This is the insulating body of a 630 A, 690 V three-pole fuse switch, screwed to a flat plate with M6 screws; 20,000 are needed a year. Datum: fuse centre on the plate, y up, z forward. Poles lie at x = 0 and ±82.5. Each has two copper contacts, facing opposite ways from y = 1.5, with undersides at z = 29. Two 4.8 x 19 screws, 24 apart and 79.5 out, hold each one. A clamp block of 52.4 x 30, centred 105 out with its bottom at z = 19, may pass on 20 N m. The cover's two hinge lugs, at x = ±118 to ±122.4, turn 70° about y = -104, z = 73.5 and, with the cover opened to 58°, must lift off forward and up at 45°. Front guards rest at z = 91.5, and end caps close the ends at y = ±128.5. Up to 264 W must leave by natural draught. Plate holes include (-15, -12.5) and (15, 12.5).

The part has to insulate, hold six contacts and carry a hinge, so I mould it in one piece from flame-retardant glass-filled PA6. Side walls are 2 mm at the rim, the floor 2.5 mm and the pole walls 3.5 mm at the root; the walls have 0.6° of draft.

The clamp block sits in a close pocket. A torque of 20 N m over its 52 mm width puts about 380 N on each end, which the pocket's 2.2 mm walls take together with the walls beside the contact. The strap screws end in blind bosses, so no live metal faces the plate.

The hinge pins are moulded in: 10 mm round, with flats 6 mm apart set at 45°, so a narrow-throated lug can leave only in that direction. A stop beside each pin ends the swing. Two side slides form 48 vents a side, each 2.6 x 13 mm. Six screw wells lie between the contacts, two of them on the given holes.

CAD program (build123d, mm):

```python
"""Base."""

from math import radians, tan
from build123d import *

DRAFT, ROOT_R, PLAY, SIDE_PLAY = 0.6, 0.6, 0.2, 0.3
SLOPE = tan(radians(DRAFT))
PITCH = 82.5
POLES = (-PITCH, 0, PITCH)
DIVIDE = PITCH / 2
MIDDLE = 135
HALF, END, RIM = 125, 128.5, 91.5
SIDE_T, FLOOR_T, RIB_T = 2, 2.5, 2
INSIDE = HALF - SIDE_T
PLINTH, PLINTH_HALF, PLINTH_GAP, PLINTH_STEPS = 20, 100, 1, (3, 1)
FLOOR = PLINTH + FLOOR_T
SHELF_Y, PLINTH_STEP_Y, NOTCH_Y, NOTCH_Z = 34.5, 78.5, -46, 7
SEAM_END, SEAM_Z = 125.5, 66.5
VENT_W, VENT_L, FLUTE_W, FLUTE_DEEP = 2.6, 13, 3.6, 0.4
VENT_COLUMNS = [39.5 + 5.6 * i for i in range(8)]
VENT_ROWS = (-42.5, -26.5, -8.5, 8.5, 26.5, 42.5)
PORT_Y, PORT_COLUMNS, PORT_SIZE = 75, (29.5, 57.5, 67.5, 87.5), (6, 3.2)
EYE_Y, EYE_Z, EYE_D = 119, 75.5, 5
LATCH_Y, LATCH_W, LATCH_Z = 54.5, 6.5, 30
DIVIDE_T, KEY_Y, KEY_H, PLINTH_RIB_X = 3.5, 104, 4, 46  # pole walls at their root, their notches, inner plinth ribs
WELL_D, WELL_FLOOR, FIXING_D = 15, 3, 7  # for M6 screws with washers
FIXING_X, FIXING_Y = 30 / 2, 25 / 2  # the middle pair lies as on an NH3 base, the outer pairs on their poles
FIXINGS = [(x, y) for x in (-PITCH, PITCH) for y in (-FIXING_Y, FIXING_Y)] + [(-FIXING_X, -FIXING_Y), (FIXING_X, FIXING_Y)]
PIVOT_Y = -104
PIVOT_Z = 73.5
LIFT = 45
PIN_D, PIN_FLATS = 10, 6
FORK_X = 118
TAIL_W = 25.5
PRONG_W = 15
NOSE = [(-15, -TAIL_W), (-18, -28), (-22, -19), (-22, -10)]  # the open fork, from the pivot along and across its way out
POCKET_X, POCKET_T, POCKET_END = FORK_X - 0.6, 3.7, -116.5
SHOULDER_H, STOP_Y, STOP_T, STOP_Z, STOP_LEAD = 7.5, PIVOT_Y + 6.5, 18, 56.8, 18
STRAP_T = 4
STRAP_W = 45
TONGUE_W = 36
STRAP_Z = 29
STRAP_TOP = STRAP_Z + STRAP_T
EAR_Y = 79.5
EAR_W = 56
EAR_L = 19
SCREW_GAP = 24
PILOT_D = 3.8
PILOT_DEEP = 16
BOSS_D = 9.8
JAW_Y = 42
JAW_W = 24
JAW_SHIFT = 1.5  # all jaws stand so much higher than the fuse, whose upper rear corner rises as it swings
SPRING_T = 2
SPRING_W = 20
SPRING_Y, SPRING_Z = JAW_Y + JAW_W / 2, STRAP_Z - PLAY - SPRING_T
TERMINAL_Y = 105
FRAME_L = 30
FRAME_SIDE = 7.7
FRAME_FLOOR = 10
FRAME_IN = TONGUE_W + 1
FRAME_Z = STRAP_Z - FRAME_FLOOR
RECESS_Z, RECESS_WALL = FRAME_Z - SIDE_PLAY, 2.2
RECESS_X, RECESS_Y = FRAME_IN / 2 + FRAME_SIDE + SIDE_PLAY, FRAME_L / 2 + SIDE_PLAY
APRON_T = 1.6
APRON_Z = 54
APRON_Y = JAW_Y - PLAY / 2 - APRON_T
CAP_T = 2
HOOK_W = 6
HOOK_NOSE = 4
HOOK_Y = 121
HOOK_X = 115
SKIRT_X = 122.4
STANDING, HANGING = (Align.CENTER, Align.CENTER, Align.MIN), (Align.CENTER, Align.CENTER, Align.MAX)
STATIONS = [Location((x, JAW_SHIFT, 0), (0, 0, turn)) for turn in (0, 180) for x in POLES]  # three upper contacts, three lower


def span(x0, x1, y0, y1, mode=Mode.ADD):
    """A rectangle by its edges."""
    with Locations(((x0 + x1) / 2, (y0 + y1) / 2)):
        Rectangle(abs(x1 - x0), abs(y1 - y0), mode=mode)


def drafted(x0, x1, y0, y1, root, tip, mode=Mode.ADD):
    """A rib or pocket that has these edges at the height root and narrows by the draft toward tip."""
    solid = Solid.extrude_taper(Face.make_rect(abs(x1 - x0), abs(y1 - y0)), (0, 0, abs(tip - root)), DRAFT)
    add(solid.moved(Location(((x0 + x1) / 2, (y0 + y1) / 2, root), (0 if tip > root else 180, 0, 0))), mode=mode)


def into_right_side(cuts, half):
    """Stands cuts that were drawn in side view on the right side face, pointing inward."""
    return cuts.moved(Plane.YZ.offset(-half).location).mirror(Plane.YZ)


def side_openings():
    """Flutes, vents and windows of the base's right wall."""
    with BuildPart() as cuts:
        with BuildSketch():
            with Locations([(0, z) for z in VENT_COLUMNS]):
                Rectangle(2 * MIDDLE, FLUTE_W)
            with Locations((-LATCH_Y, 0), (LATCH_Y, 0)):
                span(-LATCH_W / 2, LATCH_W / 2, PLINTH - 1, FLOOR + 1)
        extrude(amount=FLUTE_DEEP, taper=40)
        with BuildSketch():
            with Locations([(y, z) for y in VENT_ROWS for z in VENT_COLUMNS]):
                SlotOverall(VENT_L, VENT_W)
            with Locations([(y, z) for y in (-PORT_Y, PORT_Y) for z in PORT_COLUMNS]):
                Rectangle(*PORT_SIZE)
            with Locations((-EYE_Y, EYE_Z), (EYE_Y, EYE_Z)):
                Circle(EYE_D / 2)
            with Locations((-LATCH_Y, 0), (LATCH_Y, 0)):
                span(-LATCH_W / 2, LATCH_W / 2, FLOOR, LATCH_Z)
        extrude(amount=SIDE_T + 1.5)
    return into_right_side(cuts.part, HALF)


def hinge_shafts():
    """The shafts behind the right hinge's pin, shoulder and stop, open through the floor."""
    with BuildPart() as shafts:
        drafted(POCKET_X, SKIRT_X, STOP_Y + 3, STOP_Y + STOP_T - RIB_T, PLINTH, STOP_Z - 4)
        split(bisect_by=Plane(Location((0, PIVOT_Y, PIVOT_Z), (LIFT, 0, 0))).offset(-TAIL_W - 3), keep=Keep.BOTTOM)
        drafted(POCKET_X - 0.5, INSIDE + 0.5, PIVOT_Y - PIN_D / 2 - 0.7, PIVOT_Y + PIN_D / 2 + 0.7, PLINTH, PIVOT_Z + PIN_D / 2)
        drafted(POCKET_X - 0.8, INSIDE + 0.8, POCKET_END - 1, PIVOT_Y - PIN_D / 2 + PLAY, PLINTH, RIM - SIDE_T)
    return shafts.part


def hinge_bridges():
    """What spans the right hinge pocket: the pin with its flats, and a shoulder and a ramped stop, between which the fork turns and slides."""
    side, turned = Plane.YZ.offset(POCKET_X - 1), Location((PIVOT_Y, PIVOT_Z), LIFT)
    root, tip = Vector(NOSE[0]), Vector(NOSE[1])
    with BuildPart() as bridges:
        drafted(POCKET_X - 1, INSIDE + 1, STOP_Y, STOP_Y + STOP_T, FLOOR, STOP_Z)
        add(hinge_shafts(), mode=Mode.SUBTRACT)
        split(bisect_by=Plane(Location((0, STOP_Y + STOP_T, STOP_Z), (STOP_LEAD, 0, 0))), keep=Keep.BOTTOM)
        drafted(POCKET_X - 1, INSIDE + 1, POCKET_END + 0.5, PIVOT_Y - PIN_D / 2 - 0.9, RIM - SHOULDER_H, RIM)
        with BuildSketch(side), Locations(turned):
            Polygon((END, -TAIL_W), (END, PRONG_W + PLAY), (-END, PRONG_W + PLAY), root + (tip - root) * 4, root)
        extrude(amount=HALF, both=True, mode=Mode.SUBTRACT)
        with BuildSketch(side), Locations(turned):
            Circle(PIN_D / 2)
            Rectangle(2 * PIN_D, PIN_FLATS, mode=Mode.INTERSECT)
        extrude(amount=INSIDE - POCKET_X + 2)
    return bridges.part


with BuildPart() as base:
    # Right half: floor and side wall, stepped for the caps
    with BuildSketch(Plane.YZ):
        span(-END, END, PLINTH, SEAM_Z)
        span(-SEAM_END, SEAM_END, SEAM_Z, RIM)
    extrude(amount=HALF)
    drafted(-5, INSIDE, -END - 5, END + 5, RIM, FLOOR, Mode.SUBTRACT)
    # Pole wall, notched for the guards' keys and the caps' rims; windows for the caps' hooks
    drafted(DIVIDE - DIVIDE_T / 2, DIVIDE + DIVIDE_T / 2, 0.7 - END, END - 0.7, FLOOR, RIM)
    roots = base.edges().filter_by(Axis.Y).filter_by_position(Axis.Z, FLOOR - 1, FLOOR + 1)
    fillet(roots.filter_by_position(Axis.X, 1, HALF), ROOT_R)
    for s in (-1, 1):
        drafted(DIVIDE - 5, DIVIDE + 5, s * (KEY_Y - PLAY / 2), s * (KEY_Y + RIB_T + PLAY / 2), RIM, RIM - KEY_H - PLAY, Mode.SUBTRACT)
        drafted(DIVIDE - 5, DIVIDE + 5, s * (SEAM_END - PLAY), s * END, RIM, RIM - CAP_T - PLAY, Mode.SUBTRACT)
        with Locations((HOOK_X, s * HOOK_Y)):
            drafted(-HOOK_W / 2 - 0.5, HOOK_W / 2 + 0.5, 0, -s * (HOOK_NOSE + SIDE_PLAY), PLINTH, FLOOR, Mode.SUBTRACT)
        # Sill, which with the guard's aprons shuts the contacts off from the fuse bays
        with Locations((0, JAW_SHIFT + s * (APRON_Y + APRON_T))):
            drafted(-1, FORK_X, 0, -s * RECESS_WALL, FLOOR, APRON_Z - PLAY)
    # Plinth: a stepped wall and a rib, both notched, then cross ribs and two shelves
    lower, upper = PLINTH_STEPS
    for y0, y1, out in (-END, -PLINTH_STEP_Y, lower), (-PLINTH_STEP_Y - 1, PLINTH_STEP_Y + 1, 0), (PLINTH_STEP_Y, END, upper):
        drafted(PLINTH_HALF + out - RIB_T, PLINTH_HALF + out, y0, y1, PLINTH, PLINTH_GAP)
    drafted(PLINTH_RIB_X - RIB_T / 2, PLINTH_RIB_X + RIB_T / 2, -END, END, PLINTH, 0)
    drafted(0, HALF, -PLINTH_STEP_Y - RIB_T, NOTCH_Y, 0, NOTCH_Z, Mode.SUBTRACT)
    drafted(-1, PLINTH_HALF + lower, -PLINTH_STEP_Y - FLOOR_T, -PLINTH_STEP_Y, PLINTH, PLINTH_GAP)
    for y, reach in (SHELF_Y, HALF - 0.5), (TERMINAL_Y, PLINTH_HALF - 5):
        with Locations((0, -y), (0, y)):
            drafted(-1, reach, -RIB_T / 2, RIB_T / 2, PLINTH, 0)
    # Hinge pocket, whose inner wall carries the pin's other end
    root = POCKET_X + (RIM - FLOOR) * SLOPE
    drafted(root - POCKET_T, root, POCKET_END, STOP_Y + STOP_T + 1, FLOOR, RIM)
    add(hinge_shafts(), mode=Mode.SUBTRACT)
    add(hinge_bridges())
    add(side_openings(), mode=Mode.SUBTRACT)
    mirror(about=Plane.YZ)
    # Contact seats. A pocket round the frame and walls beside ears and tongue take the key's torque; ribs flank the spring
    with Locations(STATIONS):
        with Locations((0, TERMINAL_Y)):
            x, y = RECESS_X + RECESS_WALL, RECESS_Y + RECESS_WALL
            drafted(-x, x, -y, y, FLOOR, STRAP_TOP)
            drafted(-x, x, -y, y, PLINTH, RECESS_Z - FLOOR_T)  # the floor steps into the plinth, to stay thick enough to fill
            drafted(-RECESS_X, RECESS_X, -RECESS_Y, RECESS_Y, STRAP_TOP, RECESS_Z, Mode.SUBTRACT)
            drafted(-x - 1, x + 1, -y - 1, 1 - RECESS_Y, STRAP_TOP, STRAP_Z, Mode.SUBTRACT)
            drafted(-(TONGUE_W + PLAY) / 2, (TONGUE_W + PLAY) / 2, 0, y + 1, STRAP_TOP, STRAP_Z, Mode.SUBTRACT)
        with Locations((0, EAR_Y)), GridLocations(EAR_W + RECESS_WALL, 0, 2, 1):
            drafted(-RECESS_WALL / 2, RECESS_WALL / 2, -EAR_L / 2, EAR_L / 2, FLOOR, STRAP_TOP)
        with Locations((0, SPRING_Y)), GridLocations(0, SPRING_W + 2 * SIDE_PLAY + RIB_T, 1, 2):
            drafted(-STRAP_W / 2, STRAP_W / 2, -RIB_T / 2, RIB_T / 2, FLOOR, STRAP_Z)
        with Locations((0, SPRING_Y)), GridLocations(SCREW_GAP, 0, 2, 1):
            drafted(-1, 1, -SPRING_W / 2 - 1, SPRING_W / 2 + 1, FLOOR, SPRING_Z)
        with Locations((-SCREW_GAP / 2, EAR_Y, FLOOR), (SCREW_GAP / 2, EAR_Y, FLOOR)):
            Cone(BOSS_D / 2 + 0.1, BOSS_D / 2, STRAP_Z - FLOOR, align=STANDING)
            Cone(BOSS_D / 2, BOSS_D / 2 + 0.1, PILOT_DEEP + FLOOR_T - STRAP_Z + FLOOR, align=HANGING)
            with Locations((0, 0, STRAP_Z - FLOOR)):
                Cone(PILOT_D / 2, PILOT_D / 2 + PILOT_DEEP * SLOPE, PILOT_DEEP, align=HANGING, mode=Mode.SUBTRACT)
    # Wells for the fixing screws
    with BuildSketch():
        with Locations(FIXINGS):
            Circle(WELL_D / 2 + SIDE_T)
    extrude(amount=PLINTH, taper=-1)
    with BuildSketch(Plane.XY.offset(WELL_FLOOR)):
        with Locations(FIXINGS):
            Circle(WELL_D / 2)
    extrude(amount=FLOOR, taper=-1, mode=Mode.SUBTRACT)
    with Locations(FIXINGS):
        Hole(FIXING_D / 2, FLOOR)

result = base.part
```
